In a self-locking knee joint, this ring turns with the thigh and takes the full 83 Nm when a pawl catches it. From the axle, x points forward and y up. A bushing 11.04 mm outside is pressed into the ring, which runs on it between washers 5.96 mm apart. The pawl, 5.9 mm thick, comes up from below with five teeth 12 degrees apart. Their tips lie at 15.5 mm radius, and the foremost locking face at 297 degrees, anticlockwise from forward. The thigh's steel part drives the ring through a face from (0, 16.4) to (1.9, 11.2). It also lays an eye against the ring's outer side, 3.3 mm thick and 23 across, with a 14 mm hole chamfered 1 mm on the ring's side. An arm as thick joins the eye to the thigh's part in front, between 306 degrees and the driving face. From the foot of that face the part's edge runs past (7.3, 5.9) to (9.5, 0) and on forward, where it pushes the ring back as the knee straightens. Bending the knee turns the ring anticlockwise by up to 115 degrees, and it should be able to lock anywhere on the way. We need 100 a year, and they see grease and some sweat.

At about 16 mm radius, 83 Nm is 5.2 kN on the teeth, so I use 420 stainless, hardened. The blank is laser-cut, its recess milled, teeth and driving face broached, and the bore ground after hardening.

Five teeth share the load with the knee straight. Ten more at 12 degrees cover another 120, which is more than the knee bends, so there are 15. Their tips at 16.4 mm overlap the pawl's by 0.9. The roots are rounded to R0.65, and to R1.25 at the first tooth.

The outer side is recessed 3.3 mm for the eye, round a hub of 13.96 mm. That leaves a 2.6 mm web, while the toothed rim keeps its full 5.9, the same as the pawl. The driving face bears on web and rim together. The end teeth take more than their share, so fatigue life has to be tested.

CAD program (FreeCAD, mm):

```python
"""Toothed ring."""

import math
import FreeCAD as App
import Part
from FreeCAD import Vector

PLAY = 0.04
LEAD_IN = 0.3
RING_THICK = 5.9
EYE_THICK = 3.3
RING_WEB = RING_THICK - EYE_THICK
BUSH_D = 11
EYE_ROOM = 25
RING_HUB = 14
RIM_TO = 306
KEY_PLAY, RECESS_R, RIM_END_R = 0.03, 1, 2.6
TOOTH_TIP = 16.4
TEETH = 15
TOOTH_PITCH = 12
FIRST_TOOTH = 294
PAWL_TIP = 15.5
KEY_LEAN, KEY_LONG = 20, 5.5  # the face that drives the ring in flexion leans back, and bears on web and rim alike
KEY = [(0, TOOTH_TIP), (KEY_LONG * math.sin(math.radians(KEY_LEAN)), TOOTH_TIP - KEY_LONG * math.cos(math.radians(KEY_LEAN)), 4), (7.3, 5.9, 6), (9.5, 0, 3.2)]  # the wavy cut-out that keys the ring
TOOTH_ROOT = 14.1
ROOT_R = 0.65
FIRST_ROOT_R = 1.25
TOOTH_LEAN = 0.45
TOOTH_LAND = 2.1
RING_LOBE = [(10.6, -9.6, 12), (13.6, -5.4, 6), (14.2, 0, 0.8)]


def polar(r, degrees, about=(0, 0)):
    return about[0] + r * math.cos(math.radians(degrees)), about[1] + r * math.sin(math.radians(degrees))


def rounded(corners):
    """A face through corners (x, y) or (x, y, radius)."""
    spots, bends = [Vector(c[0], c[1], 0) for c in corners], []
    for k, (p, c) in enumerate(zip(spots, corners)):
        a, b = (spots[k - 1] - p).normalize(), (spots[(k + 1) % len(spots)] - p).normalize()
        r, half = (c[2] if len(c) > 2 else 0), a.getAngle(b) / 2
        if r:
            reach = r / math.tan(half)
            bends.append((p + a * reach, p + (a + b).normalize() * (r * (1 / math.sin(half) - 1)), p + b * reach))
        else:
            bends.append((p,))
    edges = []
    for bend, onward in zip(bends, bends[1:] + bends[:1]):
        if len(bend) > 1:
            edges.append(Part.Arc(*bend).toShape())
        if (bend[-1] - onward[0]).Length > 1e-6:
            edges.append(Part.LineSegment(bend[-1], onward[0]).toShape())
    return Part.Face(Part.Wire(edges))


def layer(face, low, high):
    """The face as a slab between two levels."""
    return face.translated(Vector(0, 0, low)).extrude(Vector(0, 0, high - low))


def spun(profile):
    """A turned solid from its (radius, z) corners."""
    points = [Vector(r, 0, z) for r, z in profile]
    return Part.Face(Part.makePolygon(points + points[:1])).revolve(Vector(0, 0, 0), Vector(0, 0, 1), 360)


def flank(r, k, on=0):
    """A place on the locking face of the ring's tooth k, or so many degrees on from it."""
    return polar(r, FIRST_TOOTH - k * TOOTH_PITCH + TOOTH_LEAN * (TOOTH_TIP - r) / (TOOTH_TIP - TOOTH_ROOT) + on)


def ring_outline():
    teeth = [(*flank(PAWL_TIP - 0.5, TEETH), 1)]
    for k in reversed(range(TEETH)):
        root = (*flank(TOOTH_ROOT, k), ROOT_R) if k else (*flank(PAWL_TIP - 1.1, k), FIRST_ROOT_R)
        teeth += [flank(TOOTH_TIP, k, -TOOTH_LAND), flank(TOOTH_TIP, k), root]
    key = [(x - KEY_PLAY, y - KEY_PLAY, r) for x, y, r in (RING_LOBE[-1], *KEY[:0:-1], (*KEY[0], 0.8))]
    return rounded([*teeth, *RING_LOBE[:-1], *key])


def fillet_upright(slab, at, r):
    """The recess slab with its upright edge nearest to a place rounded."""
    spot = Vector(at[0], at[1], (RING_WEB + RING_THICK) / 2)
    upright = [e for e in slab.Edges if abs(e.CenterOfMass.z - spot.z) < 1e-4]
    return slab.makeFillet(r, [min(upright, key=lambda e: (e.CenterOfMass - spot).Length)])


def eye_recess():
    """What the ring's outer side gives up to the eye: only the toothed rim keeps its whole thickness, as far as the key."""
    root = (KEY[1][0] + 0.15, KEY[1][1])
    disc = Part.makeCylinder(EYE_ROOM / 2, RING_THICK - RING_WEB, Vector(0, 0, RING_WEB))
    sector = rounded([(0, 0), polar(30, RIM_TO), polar(40, 0), (20, 25), polar(14, 90 + KEY_LEAN, root), root])
    slab = disc.fuse(layer(sector, RING_WEB, RING_THICK)).removeSplitter()
    slab = fillet_upright(slab, root, RIM_END_R)
    return fillet_upright(slab, polar(EYE_ROOM / 2, RIM_TO), 0.5)


hub = (RING_HUB - PLAY) / 2
recess = eye_recess().cut(spun([(0, RING_WEB), (hub, RING_WEB), (hub, RING_THICK - LEAD_IN), (hub - LEAD_IN, RING_THICK), (0, RING_THICK)]))
recess = recess.makeFillet(RECESS_R, [e for e in recess.Edges if abs(e.CenterOfMass.z - RING_WEB) < 1e-4])

bush = BUSH_D / 2
bore = spun([(0, 0), (bush + LEAD_IN, 0), (bush, LEAD_IN), (bush, RING_THICK), (0, RING_THICK)])
ring = layer(ring_outline(), 0, RING_THICK).cut(recess).cut(bore)

result = ring.removeSplitter()
Part.show(result)
```
